The robot's face is one dark, glossy panel round a touch screen. It should look friendly, hide the electronics and survive daily wiping with a damp cloth. 200 a year, with no money for a tool.

Datum: screen centre, seen from the front. The display shows a 191.5 × 119.7 mm area that stands flush with the panel's front, 3 mm ahead of a 204 × 134 mm glass bonded behind the panel. A camera ring with an 18.8 mm neck and a 22 mm rim sits at x 15, z 100. A microphone at −33/96 needs a 5 mm opening, a light sensor at 15/120 one of 3 mm.

The head's frame will be shaped to your outline and glued to its back. Keep within 255 mm across, 110 mm below and 145 mm above the centre. Apart from fingers and cloths, nothing loads it.

Black cast acrylic is coloured right through and comes with a glossy face, so the panel needs no paint that wiping could wear off. A laser cuts it without a tool and leaves a clean edge. The display's step fixes the thickness at 3 mm.

The outline is 241 × 202 mm, with slightly crowned sides and R58 corners so that it reads as a face. A bump 82 mm wide rises to 133 mm above the centre. It makes room for camera and light sensor without a taller panel all round, and R6 blends it in.

The screen opening is 192.1 × 120.3 mm, 0.3 mm clear on each side. The display's glass then overlaps the panel by 6 to 7 mm all round, enough to bond it. At the sides 24 mm of panel remain, for that bond and the frame's.

The camera's hole is 19 mm, so the ring's rim covers its edge. Microphone and light sensor get plain round holes of 5 and 3 mm.

The part in CadQuery (millimetres):

```python
"""Face plate. The front looks to -y and z is up; the screen's centre lies at (0, -130, 1070), on the front face."""

import math
import cadquery as cq

TILT_Z = 1070
FACE_Y, FACE_W, FACE_H, FACE_R, FACE_CROWN, FACE_T = -130, 241, 202, 58, 4, 3
BUMP_W, BUMP_TOP, BUMP_SLANT, BUMP_R, BUMP_BLEND = 82, 1203, 12, 7, 6
SCREEN_W, SCREEN_H = 191.5, 119.7
LENS_AT, LENS_RING_D, MIC_AT, LIGHT_AT, LIGHT_D = (15, 1170), 22, (-33, 1166), (15, 1190), 3


def tan(degrees):
    return math.tan(math.radians(degrees))


def front_plane(y):
    """Sketch x is x, sketch y is z, and the normal points to the front."""
    return cq.Workplane("XZ", origin=(0, y, 0))


# The head across y, without the camera bump: four crowned sides and round corners.
sag = 2 * FACE_CROWN
corner_x, corner_z = FACE_W / 2 - sag, FACE_H / 2 - sag
face = (
    front_plane(FACE_Y)
    .center(0, TILT_Z)
    .moveTo(corner_x, -corner_z)
    .threePointArc((FACE_W / 2, 0), (corner_x, corner_z))
    .threePointArc((0, FACE_H / 2), (-corner_x, corner_z))
    .threePointArc((-FACE_W / 2, 0), (-corner_x, -corner_z))
    .threePointArc((0, -FACE_H / 2), (corner_x, -corner_z))
    .close()
    .extrude(-FACE_T)
    .edges("|Y")
    .fillet(FACE_R)
)

foot = TILT_Z + 50
w = BUMP_W / 2
spread = (BUMP_TOP - foot) * tan(BUMP_SLANT)
bump = (
    front_plane(FACE_Y)
    .polyline([(w + spread, foot), (w, BUMP_TOP), (-w, BUMP_TOP), (-w - spread, foot)])
    .close()
    .extrude(-FACE_T)
    .edges("|Y")
    .edges(">Z")
    .fillet(BUMP_R)
)

RIM = 5  # sets how far to each side of the bump's edge the corners to blend are sought

# The face's outline, with the bump blended into it.
plate = (
    face.union(bump)
    .edges("|Y")
    .filter(
        lambda e: BUMP_W / 2 - RIM < abs(e.Center().x) < BUMP_W / 2 + 3 * RIM
        and e.Center().z < BUMP_TOP - 2 * BUMP_R
    )
    .fillet(BUMP_BLEND)
)

screen = (
    front_plane(FACE_Y)
    .center(0, TILT_Z)
    .rect(SCREEN_W + 0.6, SCREEN_H + 0.6)
    .extrude(-FACE_T)
    .edges("|Y")
    .fillet(0.5)
)
holes = (
    front_plane(FACE_Y)
    .moveTo(*LENS_AT)
    .circle(LENS_RING_D / 2 - 1.5)
    .moveTo(*MIC_AT)
    .circle(2.5)
    .moveTo(*LIGHT_AT)  # for the camera's light sensor
    .circle(LIGHT_D / 2)
    .extrude(-FACE_T)
)

result = plate.cut(screen).cut(holes)
```
